Job: close the upper chest of a small humanoid robot and carry three light electrical parts. Coordinates are seen from inside: x from the centre line, positive to the robot's right; heights above the hip shafts.

- Side plates: flanges behind, with M2 threads at x = ±34.5 mm, heights 57 and 86.5. The left flange also has a 2.3 mm hole and a slot at x = -33.7, heights 63.5 and 79.5.
- Motion sensor board, inside, on M2 standoffs at (26.5, 59) and (7.5, 83).
- Radio receiver, 22 x 28 x 7 mm, 6 g, taped inside at (-19, 71). It must hear the gamepad.
- Speaker, 28 mm, 6 g, taped outside at (0, 63). Its back is 22 mm across.
- The battery comes out forward, its top at height 38. Soft foam pads on it reach 50 when free, and the servos above press them down to 48.5. The top cover's underside is at 92.5.

Servos stand 13 mm behind the flanges' front faces. The sensor must not rattle. 1,000 a year.

Metal would screen the receiver, so a window of 10 x 20 mm lies in front of it, and the rest of its face gives the tape a hold. The plate is flat 5052 aluminium, 1.5 mm, turret punched.

It spans heights 48.5 to 92.1 mm. The lower edge is level with the servos' undersides, so the battery passes 10.5 mm below it and only the foam pads rub, giving 1.5 mm. The upper one stays 0.4 mm below the top cover, so the two never fight over position.

Two half-sheared pegs locate the plate on the left side plate alone. The right-hand screw holes are slots 3.4 mm long, because the distance between the side plates varies.

The sensor's standoffs screw into M2 threads with collars drawn 0.8 mm inward. That makes 2.3 mm of thread, more than the screw's diameter, and holds the board firmly. Two further windows save weight and stay clear of the speaker's taped back.

CAD program (CadQuery, mm):

```python
"""Front plate. Closes the chest above the battery's bay, and carries speaker, sensor board and receiver. Its outside is z = 0 and +z points inward, so +x is the robot's right. RECEIVER_AT, SENSOR_AT, FRONT_WINDOWS and FRONT_PEGS count x toward the robot's left, so the code changes its sign."""

import cadquery as cq

SERVO_L, SERVO_W = 38, 19
FAR = SERVO_L - SERVO_W / 2
SERVO_TOP = 17.5
LEAD_IN = 0.3
M2 = 2
M2_WIDE = 2.4
COLLAR_H = 0.8  # drawn out round each tapped hole in sheet
PEG_D = 2
PEG_H = 0.8
PEG_AT = 4.3
FRAME_SLOT = (3.4, 2.6)
FRAME_GAP = 0.4  # the top plate stands clear of the front and back plates' edges
SHEET = 1.5
BEND_R = 1.5
BEND = SHEET + BEND_R
SPAN_IN = 47
INNER = SPAN_IN / 2
SHOULDER_X = 45.5
SHOULDER_Z = 77
TOP = 94
SIDE_X = SHOULDER_X - INNER + SERVO_TOP + SHEET
FRAME_SCREW_X = 34.5
FRAME_SCREW_Z = (57, 86.5)
SIDE_PEG_Z = (63.5, 79.5)
BAY_TOP = SHOULDER_Z - FAR
RADIO_WINDOW = (10, 20)
FRONT_WINDOWS = [(-21, 74, 14, 20), (7, 84, 18, 9)]
SENSOR_AT = (-17, 71)
SENSOR_HOLES = [(9.5, -12), (-9.5, 12)]
RECEIVER_AT = (19, 71)


def both_sides(half):
    """Corners on the +x side, followed by their mirror images."""
    return half + [(-x, y) for x, y in half[::-1]]


SENSOR_SCREWS = [(SENSOR_AT[0] - x, SENSOR_AT[1] + z) for x, z in SENSOR_HOLES]
PEG_X = SIDE_X - BEND - PEG_AT
FRONT_PEGS = [(PEG_X, z) for z in SIDE_PEG_Z]

tapped = [(-x, z) for x, z in SENSOR_SCREWS]
pegs_at = [(-x, z) for x, z in FRONT_PEGS]

part = (
    cq.Workplane("XY")
    .polyline(both_sides([(SIDE_X, BAY_TOP), (SIDE_X, SHOULDER_Z - 5), (SIDE_X - 2, TOP - SHEET - FRAME_GAP)]))
    .close()
    .extrude(SHEET)
    .edges("|Z")
    .edges("<Y or >Y")
    .fillet(2)
)

# Round-ended windows (x, y, length, width)
for x, y, length, width in [(RECEIVER_AT[0] + 2, RECEIVER_AT[1], *RADIO_WINDOW), *FRONT_WINDOWS]:
    part = (
        part.pushPoints([(-x, y)])
        .slot2D(max(length, width), min(length, width), 90 if width > length else 0)
        .cutBlind(SHEET)
    )

# Frame screws: round holes on one side, slots on the other
part = (
    part.pushPoints([(-FRAME_SCREW_X, z) for z in FRAME_SCREW_Z])
    .circle(M2_WIDE / 2)
    .cutBlind(SHEET)
    .pushPoints([(FRAME_SCREW_X, z) for z in FRAME_SCREW_Z])
    .slot2D(*FRAME_SLOT)
    .cutBlind(SHEET)
)

# The collars are drawn out of the panel, so that an M2 thread in it is more than a diameter long
inside = cq.Workplane("XY", origin=(0, 0, SHEET))
collars = inside.pushPoints(tapped).circle((M2 + SHEET) / 2).extrude(COLLAR_H)
part = part.union(collars).pushPoints(tapped).circle(M2 / 2).cutBlind(SHEET + COLLAR_H)

# Half-sheared pegs; each has a rolled edge that leads it in, and leaves a pit behind it
pegs = (
    cq.Workplane("XY", origin=(0, 0, SHEET))
    .pushPoints(pegs_at)
    .circle(PEG_D / 2)
    .extrude(PEG_H)
    .faces(">Z")
    .edges()
    .chamfer(LEAD_IN)
)
part = part.union(pegs).pushPoints(pegs_at).circle(PEG_D / 2).cutBlind(PEG_H)

result = part
```
